- Carries a robot wrist's identity, marked on it unit by unit after the blank is made.
- Datum: centre of a flat on the tilting head, 24 mm along the head and 60 mm across it. The head is cast aluminium and can be threaded.
- As the head tilts, the flat passes a fixed cheek. A small insert in the cheek comes within 6 mm of it.
- Coolant spray and wiping; it must stay on for the robot's life and be replaceable with the head in place.
- 300 a year.

Everything has to pass the cheek, so height is what matters. I take 1.52 mm sheet and low button-head M4 screws. Together they rise 3.7 mm and leave 2.3 mm to the cheek's insert.

The blank is 20 × 54 mm and lies across the head, so it keeps 3 mm from each end of the flat. The two screws sit at ±21 mm, near the ends, and leave the middle free for the marking. Screws rather than glue, because coolant creeps under glue and a damaged plate can then be changed.

5052 aluminium doesn't rust when the surface is scratched or marked, and it matches the casting under it. The blanks are laser-cut with 3 mm corners and tumbled, which takes the burr off all edges at once without clamping such a small piece. It stays unpainted for marking.

The part in OpenSCAD (millimetres):

```openscad
// Type plate.

$fn = 96;

eps = 0.01;

CLEAR_M4 = 4.5;

TYPE_PLATE = [20, 54];
TYPE_PLATE_T = 1.52;
TYPE_PLATE_R = 3;
TYPE_PLATE_SPOTS = [[0, -21], [0, 21]];

module outline(size, r) {
    offset(r = r)
        square([size[0] - 2 * r, size[1] - 2 * r], center = true);
}

// a plate lies under its upper face
difference() {
    translate([0, 0, -TYPE_PLATE_T])
        linear_extrude(TYPE_PLATE_T)
            outline(TYPE_PLATE, TYPE_PLATE_R);

    for (spot = TYPE_PLATE_SPOTS)
        translate([spot[0], spot[1], -TYPE_PLATE_T - eps])
            cylinder(d = CLEAR_M4, h = TYPE_PLATE_T + 2 * eps);
}
```
